Datum: mounting face z 0, robot's upright axis; connectors at +x.
- Fixed foot of a welding robot, under its turning turret. Tilting moment 3.2 kN m, twist 1.2 kN m.
- Pedestal: four M16 on a 300 mm square; 12 mm pins at (150, 122) and (−150, −122).
- Reducer output: 140 mm across, face at z 102, nine M10 on a 115 circle. Its case is 182 across from z 112 and 222 from z 150. Grease drains below.
- Cable tube: 50 mm; flange against z 80, four M4 on a 70 circle.
- Connector plate: x 270; M5 at y ±97, z 13, 75, 137.
- Battery lid: z 153, centred x 233; four M5, 50 × 162.
- Turret: underside z 174. Stop dogs sweep radius 171 to 195, down to z 160, and hit at y 0 with 6.7 kN.
- Two cable looms circle inside, clipped at radius 109, ±36°, z 88.
- Zero gauge: 6 mm pin, pushed between the stop dogs into the drum at −x, y 0, z 164.
- Protective earth: M5 at (232, 54), on a boss at z 11 in the connector box.
- IP54; 400 yearly.

Tilt at the deck is magnified at the torch, so stiffness leads. Ductile iron is over twice as stiff as aluminium, and weight does no harm in a fixed foot. It is sand cast foot down, with one core for the hollow and the connector box.

The body is a drum of 171 mm radius at its foot, with a wall of about 11 mm below the deck, and it ends 2 mm under the turret. The reducer stands on a deck, 17 mm thick outside its seat. Twelve ribs brace the deck against the drum, with sloping edges that clear the reducer's case.

Four feet carry the bolts. Over a corner one bolt takes 3.2/(2 × 0.212) = 7.5 kN.

The stop lug is 33 × 14 mm on a wider plinth. The dog pushes about 9 mm above the plinth, where draft leaves 32.6 × 13.6 mm: 6,700 × 9/(32.6 × 13.6²/6) = 60 MPa.

Grease leaves through a channel drilled in a rib under the deck.

CAD program (build123d, mm):

```python
"""Base."""

import math
from functools import cache
from typing import NamedTuple
from build123d import *

X, Y, Z = Vector(1, 0, 0), Vector(0, 1, 0), Vector(0, 0, 1)
CUT = Mode.SUBTRACT


class Cycloid(NamedTuple):
    """Cycloidal reducer: output face at z = 0; nose, flange, seat and pilot follow toward the motor."""
    flange: float
    pcd: float
    count: int
    screw: int
    pilot: float
    output: float
    nose_z: float
    flange_z: float
    seat_z: float
    pilot_z: float
    length: float
    out_pcd: float
    out_count: int
    out_screw: int
    bore: float


RV50 = Cycloid(222, 200, 8, 10, 182, 140, 10, 48, 72, 86, 90, 115, 9, 10, 72)
BASE_RING = (76, 2)
TUBE_RING = (50, 2)
PLUG_D = 14
PLUG_L = 10
DRAFT = 1.5
LEAD_IN = 0.5
PLAY = 0.06
TIGHT = 0.02
SQUEEZE = 0.25
PITCH = {3: 0.5, 4: 0.7, 5: 0.8, 6: 1, 8: 1.25, 10: 1.5, 12: 1.75, 14: 1.5, 16: 2, 32: 1.5}
CLEAR = {3: 3.4, 4: 4.5, 5: 5.5, 6: 6.6, 8: 9, 10: 11, 12: 13.5, 16: 18}
GAUGE = 6
DOWEL = (12, 30)
DOWEL_AT = Vector(150, 122)
BOLT_SQUARE, DRUM_R, DRUM_H, BASE_WALL = 300, 171, 172, 11
FOOT_H, FOOT_R, FOOT_W, RIB_H, RIB_T, BOLT_SEAT = 32, 252, 84, 62, 11, 30
BOX_X, BOX_W, BOX_H, BOX_FRAME = 270, 220, 150, 12
BOX_MOUTH = (172, 104)
DECK_Z, J1_FACE_Z, J1_SCREW_Z = (88, 105), 102, 80
DECK_RIBS, DECK_RIB_T, DECK_RIB = 12, 11, [(91, 104), (163, 104), (163, 165), (150, 165)]  # they brace the deck against the drum, clear of the J1 reducer
LID_Z = 153
LID_X = 233
LID_WINDOW = (52, 144)
STOP_R = 183
J1_LUG, J1_PLINTH = (163, 196, 14), (56, 7)  # the lug that the dogs meet: from, to, thick; the width and height of its foot
DRAIN_Z, DRAIN_R, DRAIN_RIB, EYE_AT = 91, 31, 24, Vector(142, 182.5, 16)  # the grease's way out under the J1 reducer; threads for four lifting eyes
CLIP_LEG = 17
CLIP_R = 126
CLIP_ANGLE = 36
CELL_X = 231
EARTH_AT = Vector(232, 54, 11)
EARTH_BOSS = 20
TUBE_D = 50
TUBE_PCD = 70


class Holes(NamedTuple):
    """Drilled holes that start at the points and run along way. Kinds: plain, through, tap, tap through, ream, ream through."""
    points: list
    way: Vector
    d: float
    depth: float
    kind: str = "through"


class Seat(NamedTuple):
    """A round, flat-bottomed bore or spot face. A fit has a lead-in; cored is the hole that the casting already has."""
    at: Vector
    way: Vector
    d: float
    depth: float
    fit: bool = False
    cored: float = 0


class Notch(NamedTuple):
    """A milled notch for the zero gauge. It is sunk along way, and its middle runs from at by run."""
    at: Vector
    way: Vector
    run: Vector
    depth: float


def ring_seat(at, way, size, on_pilot=True):
    """The counterbore in which an O-ring is squeezed under a flange. A pilot centres the ring, or else the wall does."""
    bore, cord = size
    return Seat(at, way, bore + (2.7 if on_pilot else 2) * cord, (1 - SQUEEZE) * cord)


def pilot_behind(counterbore, d, depth, cored=0):
    """A pilot bore that begins at the counterbore's floor; depth counts from the face."""
    return Seat(counterbore.at + counterbore.way * counterbore.depth, counterbore.way, d, depth - counterbore.depth, True, cored)


def facing(at, way):
    across = Y if abs(way.X) > 0.9 else X
    return Plane(origin=at, x_dir=across - way * across.dot(way), z_dir=way)


def ring(centre, way, pcd, count, start=0):
    plane = facing(centre, way)
    return [plane.from_local_coords(Vector(pcd / 2, 0).rotate(Axis.Z, start + 360 * k / count)) for k in range(count)]


def corners(centre, way, u, v):
    return [facing(centre, way).from_local_coords((a * u / 2, b * v / 2)) for a, b in ((1, 1), (-1, 1), (-1, -1), (1, -1))]


def oblong(width, height, u=0, v=0):
    return [(u + a * width / 2, v + b * height / 2) for a, b in ((1, 1), (-1, 1), (-1, -1), (1, -1))]


def outline(points, plane=Plane.XY, radius=0):
    """A face through the points. Its corners take the radius, or the third number of their point."""
    turns = []
    for before, point, after in zip(points[-1:] + points[:-1], points, points[1:] + points[:1]):
        r, corner = point[2] if len(point) > 2 else radius, Vector(*point[:2])
        u, v = ((Vector(*p[:2]) - corner).normalized() for p in (before, after))
        half = math.acos(u.dot(v)) / 2
        turns.append([corner + u * (r / math.tan(half)), corner + (u + v).normalized() * (r / math.sin(half) - r), corner + v * (r / math.tan(half))] if r else [corner])
    edges = []
    for turn, following in zip(turns, turns[1:] + turns[:1]):
        if len(turn) > 1:
            edges.append(Edge.make_three_point_arc(*turn))
        if (following[0] - turn[-1]).length > 1e-6:
            edges.append(Edge.make_line(turn[-1], following[0]))
    return plane * Face(Wire(edges))


def disc(at, way, d):
    return Face(Wire.make_circle(d / 2, facing(at, way)))


def pull(face, way, length, draft=0, mode=Mode.ADD):
    """Extrudes the face along way, narrowing by the draft."""
    return extrude(face if face.normal_at().dot(way) > 0 else -face, amount=length, taper=draft, mode=mode)


def rod(at, way, d, length, draft=0, mode=Mode.ADD):
    return pull(disc(at, way, d), way, length, draft, mode)


def spin(profile, at=Vector(), way=Z, mode=Mode.ADD):
    """Revolves (radius, height) points about way."""
    plane = facing(at, way)
    return revolve(outline(profile, Plane(at, plane.x_dir, -plane.y_dir)), Axis(at, way), mode=mode)


def tap_drill(d):
    return round(d - PITCH[d] + 0.01, 1)


def machine(features):
    """Cuts seats and notches into the part that is being built, and then all holes."""
    holes = []
    for f in features:
        if isinstance(f, Notch):
            r, end = GAUGE / 2, f.run.length + GAUGE / 2
            pull(outline([(-r, -r), (end, -r), (end, r), (-r, r)], Plane(f.at, f.run, f.way), r), f.way, f.depth, mode=CUT)
            continue
        r = f.d / 2
        if isinstance(f, Seat):
            mouth = [(r + LEAD_IN, 0), (r, LEAD_IN)] if f.fit else [(r, 0)]
            spin([(0, 0), *mouth, (r, f.depth), (0, f.depth)], f.at, f.way, CUT)
            continue
        end = [(r, f.depth), (0, f.depth + (0 if "through" in f.kind else 0.6 * r))]
        if f.kind == "tap":
            core, floor = tap_drill(f.d) / 2, f.depth + 3 * PITCH[f.d]
            end = [(r, f.depth), (core, f.depth), (core, floor), (0, floor + 0.6 * core)]
        hole = spin([(0, 0), (r, 0), *end], mode=Mode.PRIVATE)
        holes += [facing(p, f.way).location * hole for p in f.points]
    if holes:
        add(holes, mode=CUT)


def shifted(points, by):
    return [p + by for p in points]


BASE_BOLTS = corners(Z * BOLT_SEAT, Z, BOLT_SQUARE, BOLT_SQUARE)
J1_OUTPUT_SCREWS = ring(Z * J1_SCREW_Z, Z, RV50.out_pcd, RV50.out_count)
TUBE_SCREWS = ring(Z * J1_SCREW_Z, Z, TUBE_PCD, 4, 45)
PANEL_AT = Vector(BOX_X, 0, BOX_H / 2)
PANEL_SCREWS = corners(PANEL_AT, X, 194, 124) + [PANEL_AT + Y * 97, PANEL_AT - Y * 97]
LID_SCREWS = corners(Vector(LID_X, 0, LID_Z), Z, 50, 162)
DOWELS = [DOWEL_AT, -DOWEL_AT]
J1_DRAIN_AT = Vector(2 - DRUM_R, 0, DRAIN_Z)
CLIPS, CLIP_SCREWS = ([Vector(r, 0, DECK_Z[0]).rotate(Axis.Z, side * CLIP_ANGLE) for side in (-1, 1)] for r in (CLIP_R, CLIP_R - CLIP_LEG))
TUBE_RING_SEAT, BASE_RING_SEAT = ring_seat(Z * J1_SCREW_Z, Z, TUBE_RING), ring_seat(Z * J1_FACE_Z, -Z, BASE_RING, False)
BASE_CUTS = {
    "under": [Holes(shifted(BASE_BOLTS, -Z * BOLT_SEAT), Z, CLEAR[16], BOLT_SEAT),
              pilot_behind(TUBE_RING_SEAT, TUBE_D, J1_FACE_Z - J1_SCREW_Z, 44), Holes(J1_OUTPUT_SCREWS, Z, CLEAR[10], J1_FACE_Z - J1_SCREW_Z), Holes(TUBE_SCREWS, Z, 4, 10, "tap")],
    "top": [Seat(Z * DECK_Z[1], -Z, RV50.output + PLAY, DECK_Z[1] - J1_FACE_Z, True, 44), *[Seat(p + Z * (FOOT_H - BOLT_SEAT), -Z, 34, FOOT_H - BOLT_SEAT) for p in BASE_BOLTS],
            Holes(LID_SCREWS, -Z, 5, 12, "tap through")],
    "end": [Holes(PANEL_SCREWS, -X, 5, BOX_FRAME + 1, "tap through"), Holes([EARTH_AT - Z * EARTH_AT.Z], Z, 5, EARTH_AT.Z, "tap through"),
            Holes(CLIP_SCREWS, Z, 5, 10, "tap")],
    "drain": [Holes([J1_DRAIN_AT], X, tap_drill(PLUG_D), 120, "plain"), Holes([J1_DRAIN_AT], X, PLUG_D, PLUG_L + 3, "tap"), Holes([J1_DRAIN_AT + X * 120], X, 7, -J1_DRAIN_AT.X - 120 - DRAIN_R, "plain"),
              Holes([Vector(-DRAIN_R, 0, J1_FACE_Z)], -Z, 6, J1_FACE_Z - DRAIN_Z, "plain")],
    "eyes": [Holes([Vector(x, side * EYE_AT.Y, EYE_AT.Z) for x in (-EYE_AT.X, EYE_AT.X)], -Y * side, 10, 17, "tap") for side in (-1, 1)],
    "datums": [Holes(DOWELS, Z, DOWEL[0] + TIGHT, 16, "ream"), Holes([Vector(-DRUM_R, 0, DRUM_H - 8)], X, GAUGE, 13, "ream through")],
    "rings": [TUBE_RING_SEAT, BASE_RING_SEAT]}


@cache
def base_skin():
    with BuildPart() as skin:
        spin([(0, 0), (DRUM_R, 0), (DRUM_R - 4, DRUM_H, 3), (DRUM_R - 11, DRUM_H, 3), (DRUM_R - 13, DECK_Z[1], 6), (0, DECK_Z[1])])
        with BuildPart(mode=Mode.PRIVATE) as brace:
            pull(outline(oblong(DRUM_R, DECK_RIB_T, DRUM_R / 2), Plane.XY.offset(DECK_Z[1] - 1)), Z, DRUM_H - DECK_Z[1], DRAFT)
            pull(outline(DECK_RIB, Plane.XZ.offset(-10)), -Y, 20, mode=Mode.INTERSECT)
        add([brace.part.rotate(Axis.Z, 360 * (k + 0.5) / DECK_RIBS) for k in range(DECK_RIBS)])
        with BuildPart(mode=Mode.PRIVATE) as box:
            pull(outline([(84, -142), (146, -BOX_W / 2, 60), (BOX_X + 20, -BOX_W / 2), (BOX_X + 20, BOX_W / 2), (146, BOX_W / 2, 60), (84, 142)]), Z, BOX_H, DRAFT)
            fillet([e for e in box.edges().group_by(Axis.Z)[-1] if abs(e.center().Y) > 50], 8)
            pull(outline(oblong(74, 180, 234), Plane.XY.offset(BOX_H), 6), Z, LID_Z - BOX_H, 10)
            pull(outline(oblong(40, J1_PLINTH[0], STOP_R - 8), Plane.XY.offset(BOX_H), 4), Z, J1_PLINTH[1], 5)
            rod(Z * DECK_Z[0], Z, 2 * DRUM_R - 16, 100, mode=CUT)
            pull(outline(oblong(400, 400), Plane.YZ.offset(BOX_X)), X, 40, mode=CUT)
        add(box.part)
        pull(outline(oblong(J1_LUG[1] - J1_LUG[0], J1_LUG[2], sum(J1_LUG[:2]) / 2), Plane.XY.offset(BOX_H), 2), Z, DRUM_H - BOX_H - 1, DRAFT)
        with BuildPart(mode=Mode.PRIVATE) as foot:
            half = FOOT_W / 2
            pull(outline([(160, -half - 2), (FOOT_R - 32, -half, 8), (FOOT_R, -10, 8), (FOOT_R, 10, 8), (FOOT_R - 32, half, 8), (160, half + 2)]), Z, FOOT_H, 2)
            for side in (-1, 1):
                rib = pull(outline(oblong(62, RIB_T, 189, side * (half - 7)), Plane.XY.offset(FOOT_H)), Z, RIB_H - FOOT_H, 2, Mode.PRIVATE)
                add(rib & pull(outline([(150, FOOT_H - 1), (220, FOOT_H - 1), (166, RIB_H - 1), (150, RIB_H - 1)], Plane.XZ.offset(-60)), -Y, 120, mode=Mode.PRIVATE))
        add([foot.part.rotate(Axis.Z, 45 + 90 * k) for k in range(4)])
        mirror(pull(outline([(160, 100), (196, 100), (184, 130), (160, 130)]), Z, FOOT_H, 2), Plane.XZ)  # webs between the box and its feet
    return skin.part


@cache
def base_room():
    """The hollow under the deck, and the connector box that opens into it."""
    with BuildPart() as room:
        pull(outline(oblong(BOX_W - 21, BOX_H - 17, 0, BOX_H / 2 - 0.5), Plane.YZ.offset(100), 8), X, BOX_X - BOX_FRAME - 100)
        rod(Z * (DECK_Z[0] - 8), Z, 2 * DRUM_R - 6, 100, mode=CUT)
        pull(outline(oblong(*BOX_MOUTH, 0, BOX_H / 2), Plane.YZ.offset(BOX_X - 20), 10), X, 30)
        spin([(0, -5), (DRUM_R - BASE_WALL, -5), (DRUM_R - BASE_WALL - 3, DECK_Z[0], 8), (78, DECK_Z[0], 4), (72, J1_SCREW_Z), (0, J1_SCREW_Z)])
        pull(outline(oblong(100, DRAIN_RIB, -118), Plane.XY.offset(J1_SCREW_Z)), Z, 10, -5, CUT)
        rod(EARTH_AT, -Z, EARTH_BOSS, 5, -5, CUT)
    return room.part


with BuildPart() as base:
    add(base_skin())
    add(base_room(), mode=CUT)
    pull(outline(oblong(*LID_WINDOW, CELL_X), Plane.XY.offset(LID_Z), 6), -Z, 16, mode=CUT)
    for side in (-1, 1):  # flats for the lifting eyes
        pull(outline(oblong(400, 10, 0, side * (EYE_AT.Y + 5))), Z, FOOT_H + 4, mode=CUT)
    machine(sum(BASE_CUTS.values(), []))

result = base.part
```
